- Top skin of a quadcopter's centre frame; 200 a year. Datum: centre of the four rotors, nose toward −y, mm.
- Four arm brackets on the diagonals: M2.5 screws at radius 82.5 and 110, 12 to each side. A hard landing puts 760 N through one bracket, in the plate's plane.
- Arm screws at radius 122, heads 4.5 across, stay reachable from above.
- More M2.5 screws: spacers (±66.5, ±36.5), (±42.5, −74), (±40, 113); nose plate (0, −52.5), (±8.6, −71.5), (±42.5, −64); mast, four at 45° on radius 15.5 about (−48, −37).
- 2.2 mm screws at (±72.5, ±33.5).
- Rubber dampers for 8 mm holes in 2 mm sheet: (±43, 7), (±43, 83).
- Leads with plugs fitted drop at |x| < 27, y 100 to 113.
- A light below (−14, −8) must be visible.
- Radar backs stand at x = ±79.5 for |y| < 33.5.
- The shop cannot work carbon laminate.

The dampers ask for 2 mm sheet, so the question is whether 2 mm carries the landing. I use phenolic laminate, which the shop can rout. Each arm gets a lobe 46 mm wide. Less two 2.8 mm holes, that leaves 81 mm², and 760 N makes 9 MPa.

The lobes end at radius 117 in front and 119 behind, just short of the arm screws' heads at 119.75. Between them the sides draw in to x = ±75.5, which clears the radar backs by 4 mm. Fillets of 14 mm lead the load from the sides into the lobes.

For the leads I cut a notch 62 mm wide, open at the tail edge, rather than a hole: a plugged lead can then be laid in from behind. Its 6 mm corners suit the router. A 55 × 37 mm window in the middle shows the light and takes out material that no screw needs.

The part in CadQuery (millimetres):

```python
"""Upper plate."""

import math
import cadquery as cq

ARM_ANGLES = (-45, 45, 135, 225)  # near right, far right, far left, near left
CLEAR = {2: 2.4, 2.2: 2.5, 2.5: 2.8, 3: 3.4, 4: 4.3}
PLATE_T = 2
PLATE_FRONT, PLATE_SIDE, PLATE_TAIL = -81, 75.5, 120.5
LOBE_R, LOBE_W, TAIL_R = 117, 46, 119  # the lobes over the arm roots; the tail continues the rear ones
UPPER_WINDOW = (55, 37, -13.5)  # width, length, middle
SIDE_SPACERS = [(sx * 66.5, sy * 36.5) for sx in (1, -1) for sy in (1, -1)]
FRONT_SPACERS = [(42.5, -74), (-42.5, -74)]
TAIL_SPACERS = [(40, 113), (-40, 113)]
TAIL_NOTCH = (62, 98.5, 6)
NOSE_BOLTS = [(0, -52.5), (8.6, -71.5), (-8.6, -71.5), (42.5, -64), (-42.5, -64)]
DECK_Y = 45
DAMPERS = [(sx * 43, DECK_Y + sy * 38) for sx in (1, -1) for sy in (1, -1)]
DAMPER_HOLE = 8
ROOT_R = 133
ROOT_SCREW_X = (-23, -50.5)
ROOT_SCREW_Y = 12
MAST_AT = (-48, -37)
MAST_FOOT_R = 15.5
MAST_FOOT_ANGLES = (45, 135, 225, 315)
PILLAR_X = 72.5
PILLAR_Y = 33.5


def polar(radius, angle, across=0):
    c, s = math.cos(math.radians(angle)), math.sin(math.radians(angle))
    return (radius * c - across * s, radius * s + across * c)


def mirrored(half):
    """A whole outline from its right half."""
    return half + [(-x, y) for x, y in half[::-1] if x]


ROOT_SCREWS = [polar(ROOT_R + x, a, s * ROOT_SCREW_Y) for a in ARM_ANGLES for x in ROOT_SCREW_X for s in (1, -1)]
PILLARS = [(sx * PILLAR_X, sy * PILLAR_Y) for sx in (1, -1) for sy in (1, -1)]
MAST_FEET = [polar(MAST_FOOT_R, a) for a in MAST_FOOT_ANGLES]
MAST_BOLTS = [(MAST_AT[0] + x, MAST_AT[1] + y) for x, y in MAST_FEET]
FRAME_SCREWS = ROOT_SCREWS + SIDE_SPACERS + TAIL_SPACERS
UPPER_HOLES = {CLEAR[2.5]: FRAME_SCREWS + FRONT_SPACERS + NOSE_BOLTS + MAST_BOLTS, CLEAR[2.2]: PILLARS, DAMPER_HOLE: DAMPERS}


def plate_blank():
    lobe, tail = LOBE_W / math.sqrt(2), TAIL_R * math.sqrt(2)
    half = [(-PLATE_FRONT - lobe, PLATE_FRONT), polar(LOBE_R, -45, -LOBE_W / 2), polar(LOBE_R, -45, LOBE_W / 2), (PLATE_SIDE, lobe - PLATE_SIDE),
            (PLATE_SIDE, PLATE_SIDE - lobe), polar(TAIL_R, 45, -LOBE_W / 2), (tail - PLATE_TAIL, PLATE_TAIL)]
    return (
        cq.Workplane("XY")
        .polyline(mirrored(half)).close()
        .extrude(PLATE_T)
        .edges("|Z")
        .filter(lambda e: abs(abs(e.Center().x) - PLATE_SIDE) < 0.01 or abs(e.Center().y - PLATE_FRONT) < 0.01)
        .fillet(14)
        .edges("|Z")
        .filter(lambda e: math.hypot(e.Center().x, e.Center().y) > LOBE_R)
        .fillet(4)
    )


def rounded_block(width, length, corner, y):
    return cq.Workplane("XY", origin=(0, y, 0)).rect(width, length).extrude(PLATE_T).edges("|Z").fillet(corner)


def tail_notch():
    width, front, corner = TAIL_NOTCH
    return rounded_block(width, 2 * (PLATE_TAIL - front), corner, PLATE_TAIL)


window_width, window_length, window_y = UPPER_WINDOW
plate = (
    plate_blank()
    .cut(rounded_block(window_width, window_length, 2, window_y))
    .cut(tail_notch())
)
for d, places in UPPER_HOLES.items():
    plate = plate.cut(cq.Workplane("XY").pushPoints(places).circle(d / 2).extrude(PLATE_T))

result = plate
```
